Background: a piston for a double-acting hydraulic cylinder, clamped on its rod. Zero is the face that lands on the inner stop; distances run toward the rod.

Requirements:
- Run in a 50.8 mm bore and part two oil rooms at up to 289 bar.
- Seat on the rod's shoulder at 30 mm, which is 25.6 mm across. The rod's stem is 16.46 mm with an M16x1.5 thread, and ends at −15 mm.
- Take a nut 24 mm across flats and 19.1 mm long, tightened by socket to 50 kN. An opposing piston's nut mirrors it about −18 mm, and the two must not meet.
- Carry a seal for a 41.3 mm floor and 7.2 mm groove, a 1/16 × 3/8 in wear ring and a 2 mm cord O-ring on the stem.
- At full stroke the bore widens from 30.3 mm on; the seal must stay short of it.
- Oil puts up to 37.5 kN on the shoulder, besides the preload.
- 4,000 a year.

The nut decides the inner end. Seated on the stop face it would reach −19.1 mm and hit its opposite number, so it sits in a recess 7 mm deep and reaches only −12.1 mm. The recess is 36 mm wide, which leaves 4.1 mm round the nut's corners for a socket.

Ductile iron bar, turned all over, is strong enough: preload and oil put at most 87.5 kN on 269 mm² of shoulder, or 325 MPa. Grade 80-55-06 yields at 379 MPa, so the margin is thin.

The body is 50.4 mm, 0.2 mm clear of the bore a side, and the wear ring does the guiding. Its groove lies nearest the stop face. The seal groove runs from 18 to 25.2 mm, which keeps the seal 5 mm short of the widened bore. The 16.5 mm bore passes over the thread and fits the plain stem closely, with the O-ring groove at 21 mm squeezing the cord by 19%.

The part in OpenSCAD (millimetres):

```openscad
// Piston.

$fn = 96;

EDGE = 0.5;
PISTON_BORE = 16.5;
PISTON_D = 50.4;
PISTON_L = 30;
PISTON_CHAMFER = 0.6;
RECESS_D = 36;  // room for the nut and its socket
RECESS_L = 7;
NECK_D = 47.6;  // 1-7/8 in; floor of the wear ring's groove

// Grooves: floor diameter, start, width
WEAR_GROOVE = [NECK_D, 4, 9.8];  // 2 x 1/16 x 3/8 in wear ring
SEAL_GROOVE = [41.3, 18, 7.2];  // 2 x 3/16 in piston seal
STEM_GROOVE = [19.7, 21, 2.8];

eps = 0.01;

// The section of the ring of material that a groove takes out.
module groove_section(groove, from_d) {
    floor_r = groove[0] / 2;
    open_r = from_d / 2 + sign(from_d - groove[0]) * eps;
    translate([min(floor_r, open_r), groove[1]])
        square([abs(open_r - floor_r), groove[2]]);
}

module piston() {
    outside = PISTON_D / 2;
    bore = PISTON_BORE / 2;
    recess = RECESS_D / 2;
    c = PISTON_CHAMFER;

    rotate_extrude()
        difference() {
            polygon([
                [recess + EDGE, 0], [outside - c, 0], [outside, c],
                [outside, PISTON_L - c], [outside - c, PISTON_L],
                [bore + c, PISTON_L], [bore, PISTON_L - c],
                [bore, RECESS_L + EDGE], [bore + EDGE, RECESS_L],
                [recess, RECESS_L], [recess, EDGE],
            ]);
            groove_section(WEAR_GROOVE, PISTON_D);
            groove_section(SEAL_GROOVE, PISTON_D);
            groove_section(STEM_GROOVE, PISTON_BORE);
        }
}

piston();
```
